- The shaft takes a motor's torque to three planet gears: 2.1 N m at peak, in both directions, at up to 1,330 rpm.
- Datum: the lower face of two stacked ball bearings, each 6 x 13 x 5 mm. They fill 0 to 10 mm.
- Planets: 45 teeth, module 0.5, 20 degrees, profile shift -0.2, axes 15 mm from the shaft's. Their teeth lie from -9.85 to -3.85 mm.
- The housing's hole under the bearings is 11 mm across.
- The rotor hub starts at 10 mm. Its boss is 8.2 mm across, and a magnet closes it at 15 mm.
- The bearings are in place first. The shaft is pushed up through them from the gear side, and the hub goes on afterwards.
- Greased at the gear end. 1,600 are needed a year.

Gear and shaft are one piece: at this size a separate pinion would have hardly any wall round its bore. The 15 mm centre distance gives 60 / 2 x 0.5, so the sun has 60 - 45 = 15 teeth. Its shift of +0.2 balances the planets' and avoids undercut.

The teeth run up to the bearing and form its shoulder. Their root circle is 6.45 mm, larger than the 6 mm journal, so the hob runs out without touching it.

The hub is driven by a hexagon 5 mm across flats. Its corners measure 5.8 mm and pass through the bearings. A 5 mm round would see 86 MPa in shear at peak. It ends 0.2 mm short of the magnet.

The shaft is turned from 16MnCr5, milled for the hexagon, hobbed, case-hardened 0.1 mm deep and ground.

The part in CadQuery (millimetres):

```python
"""Sun shaft. The brief's datum, the bearings' lower face, lies at z = 22.5 here; z runs toward the rotor hub."""

from math import acos, cos, degrees, pi, radians, sin, tan
import cadquery as cq

MODULE, PRESSURE, BACKLASH = 0.5, 20, 0.05
SUN_TEETH = 15
SHIFT = 0.2
SUN_Z = 12.4
JOURNAL_D = 6
SEAT_HEX = 5
SEAT_TOP = 37.3
BEARING_W = 5
BEARING_Z = 22.5
PAIR_NIP = 0.3
BEARING_TOP = BEARING_Z + 2 * BEARING_W
BOSS_TOP = BEARING_TOP - PAIR_NIP


def polar(r, angle):
    return r * cos(radians(angle)), r * sin(radians(angle))


def level(z):
    return cq.Workplane("XY", origin=(0, 0, z))


def turned(profile):
    return cq.Workplane("XZ").polyline(profile).close().revolve(360, (0, 0), (0, 1))


def tooth_flank(teeth, shift, thinner, inner, outer):
    """Radius and half angle along an involute flank."""
    pitch, a = MODULE * teeth / 2, radians(PRESSURE)
    base, involute = pitch * cos(a), lambda angle: tan(angle) - angle
    half = (MODULE * (pi / 2 + 2 * shift * tan(a)) - thinner) / (2 * pitch) + involute(a)
    radii = [base, (base + outer) / 2, outer]
    flank = [(r, degrees(half - involute(acos(min(1, base / r))))) for r in radii]
    return [(inner, flank[0][1])] + flank


def gear_radii(teeth, shift, below, above):
    return MODULE * (teeth / 2 + shift - below), MODULE * (teeth / 2 + shift + above)


def toothed(plane, teeth, flank):
    """The outline of a wheel with a tooth on +x."""
    outline = plane
    for k in range(teeth):
        mid = 360 * k / teeth
        rise, fall = ([polar(r, mid + way * half) for r, half in flank] for way in (-1, 1))
        outline = outline.lineTo(*rise[0]) if k else outline.moveTo(*rise[0])
        outline = (
            outline.lineTo(*rise[1])
            .threePointArc(rise[2], rise[3])
            .lineTo(*fall[3])
            .threePointArc(fall[2], fall[1])
            .lineTo(*fall[0])
        )
    return outline.close()


SUN_ROOT, SUN_TIP = gear_radii(SUN_TEETH, SHIFT, 1.25, 1)


def sun_profile():
    """The sun shaft as it is turned: gear blank, relief, journal, and the blank of the hexagon."""
    j, s = JOURNAL_D / 2, JOURNAL_D / 2 - 0.1
    return [(0, SUN_Z), (SUN_TIP - 0.3, SUN_Z), (SUN_TIP, SUN_Z + 0.3), (SUN_TIP, BEARING_Z - 0.5), (SUN_TIP - 0.5, BEARING_Z), (j - 0.2, BEARING_Z),
            (j - 0.2, BEARING_Z + 1), (j, BEARING_Z + 1), (j, BOSS_TOP - 0.3), (s, BOSS_TOP), (s, SEAT_TOP - 0.6), (s - 0.6, SEAT_TOP), (0, SEAT_TOP)]


flank = tooth_flank(SUN_TEETH, SHIFT, BACKLASH, SUN_ROOT, SUN_TIP + 0.05)
wheel = toothed(level(SUN_Z), SUN_TEETH, flank).extrude(BEARING_Z - SUN_Z)
tooth_gaps = level(SUN_Z).circle(SUN_TIP + 1).extrude(BEARING_Z - SUN_Z).cut(wheel)

hexagon_waste = (
    level(BOSS_TOP)
    .circle(JOURNAL_D)
    .polygon(6, SEAT_HEX / cos(radians(30)))
    .extrude(SEAT_TOP - BOSS_TOP)
)

result = turned(sun_profile()).cut(tooth_gaps).cut(hexagon_waste)
```
